Under a field robot's laptop, the deck has an opening of 106 x 198 mm to the electronics, which must be covered against dust and sand. From the opening's middle, four M3 threads lie at x = ±66, y = ±64 mm. The laptop's flat underside is 4 mm above the deck. It rests on two ledges that start at y = -110 and y = 109 mm. It slides in sideways, and its feet, 12 mm across and 2 mm high, then pass over the cover at y = -101 and y = 95 mm, 2 mm above the deck. Nothing stands on the cover. It comes off a few times in a season. Make two a year.

Height decides this part. A button-head M3 screw stands 1.65 mm high, so on 1.5 mm sheet it reaches 3.15 mm and stays 0.85 mm under the laptop. The laptop's feet miss the screw heads and pass 0.5 mm above the sheet. A folded rim or a thicker plate would use up these gaps, and with no load on the lid a flat sheet is enough.

It measures 148 x 214 mm. That laps the deck by 8 mm at the ends and by 21 mm at the sides, where the screws need room, and leaves 3 and 2 mm to the ledges. The four 3.4 mm holes leave a little play for M3 screws, and the corners are rounded to 6 mm for the hand.

Aluminium 5052-H32 is cut by laser in one pass, with nothing to bend, and painted. The lid lies metal on metal without a gasket: it keeps out coarse sand, but not standing water. By itself that joint would also let in dust, which creeps through the few tenths of a millimetre that two sheets can leave between four screws. A 5 mm band of stiff lithium grease therefore goes round the opening, inside the screws, each time the lid is put on; the 8 mm laps have room for it. The old grease is wiped off first, with the sand in it, and the lid is pressed down all round before the screws are tightened. The band then fills the gap and adds no height, whereas a 0.5 mm foam strip would take all the room under the laptop's feet. Silicone grease would seal as well, but its vapour can foul the relay contacts in the box.

The model, in build123d:

```python
"""Hatch lid. The opening's middle lies at x = 0, y = -21, and the deck's top at z = 0."""

from build123d import *

M3_CLEAR = 3.4
SHEET_T = 1.5
BOX_W = 118
BOX_FLANGE = 15
DECK_SCREW_X = 66
HATCH_L = 198
HATCH_Y = -21
HATCH_LAP = 8  # has room for a 5 mm band of grease, which keeps out dust
HATCH_SCREWS = [(x, y) for x in (-DECK_SCREW_X, DECK_SCREW_X) for y in (-85, 43)]
CUT = Mode.SUBTRACT

with BuildPart() as lid:
    with BuildSketch():
        with Locations((0, HATCH_Y)):
            RectangleRounded(BOX_W + 2 * BOX_FLANGE, HATCH_L + 2 * HATCH_LAP, 6)
        with Locations(*HATCH_SCREWS):
            Circle(M3_CLEAR / 2, mode=CUT)
    extrude(amount=SHEET_T)

result = lid.part
```
